Needed: the piston of a double-acting hydraulic cylinder that tilts an excavator attachment.

- It runs in a honed steel tube of 60 mm bore. At the rod end, the full bore begins 23.5 mm from the stop. Before it lies the cylinder head's bore of 63 mm, which the seal must not enter.
- The rod is 32 mm thick and ends in a shoulder with an M24 × 2 stud, 35 mm long, of which the first 4 mm is thread relief.
- Threadlocker on the stud keeps the piston from unscrewing and seals the thread.
- Pressure is 25 MPa on either side in turn, with peaks of 30.
- It carries a bought double-acting seal, 60 × 50 × 7.8 mm.
- The rod's eye has a spherical bearing, so side load is small.
- The ends of the stroke are the stops, and the piston's faces meet them.
- It may be up to 40 mm long, and must come off the rod for resealing.

With little side load, the piston can guide itself. Ductile iron runs well on a steel bore in oil, so no separate guide ring is needed. It is turned and threaded in one chucking, which keeps the thread square to the outside.

The outside is 59.9 mm, 0.05 clear all round. At 36 mm long, it covers the stud by 1 mm, so the flat face and not the stud meets the stop. The seal groove is 8 mm wide and 50 mm at its floor. It lies near the cap end, which leaves 23 mm of unbroken land toward the rod. It begins 24 mm from the rod-side face, so with the rod fully out the seal is still 0.5 mm inside the tube's full bore. The long land has then run out of the tube, and the rod's gland guides instead.

When the cylinder pulls, the thread carries 25 × 2,023 = 50.6 kN. Over 30 mm of engagement that is about 47 MPa in shear. When it pushes, the rod's shoulder helps. Two 6 mm holes, 4 mm deep, take a pin spanner and lie 2 mm inside the groove's floor. For resealing, the old seal is cut off and the piston heated to soften the threadlocker before the spanner turns it. It goes back on with fresh threadlocker.

The model, in FreeCAD:

```python
"""Piston. z runs from the face on the rod's shoulder toward the cap end."""

import FreeCAD as App
import Part
from FreeCAD import Vector

SLIP = 0.05  # clearance to the bore, all round
LEAD_IN = 1
CYL_BORE = 60
PISTON_L = 36
PISTON_THREAD = 24
PISTON_SEAL_Z = 24
DOWN = Vector(0, 0, -1)
SIDES = (-1, 1)  # either side of the axis


def rod(d, z0, z1):
    return Part.makeCylinder(d / 2, z1 - z0, Vector(0, 0, z0))


def groove(d0, d1, z0, z1):
    return rod(d1, z0, z1).cut(rod(d0, z0, z1))


def bevel(piece, size, *rims):
    """Chamfers the round edges (diameter, height) about z."""
    edges = [e for e in piece.Edges if isinstance(e.Curve, Part.Circle)
             and any(abs(2 * e.Curve.Radius - d) < 1e-3 and (e.Curve.Center - Vector(0, 0, z)).Length < 1e-3 for d, z in rims)]
    return piece.makeChamfer(size, edges)


PISTON_HOLES = [Part.makeCylinder(6 / 2, 4, Vector(s * 20, 0, PISTON_L), DOWN) for s in SIDES]  # for a pin spanner


def make_piston():
    d = CYL_BORE - 2 * SLIP
    piece = rod(d, 0, PISTON_L)
    piece = piece.cut(rod(PISTON_THREAD, 0, PISTON_L))
    piece = piece.cut(groove(CYL_BORE - 10, CYL_BORE, PISTON_SEAL_Z, PISTON_SEAL_Z + 8))
    piece = bevel(piece, LEAD_IN, (d, 0), (d, PISTON_L))
    return piece.cut(PISTON_HOLES)


result = make_piston()
Part.show(result)
```
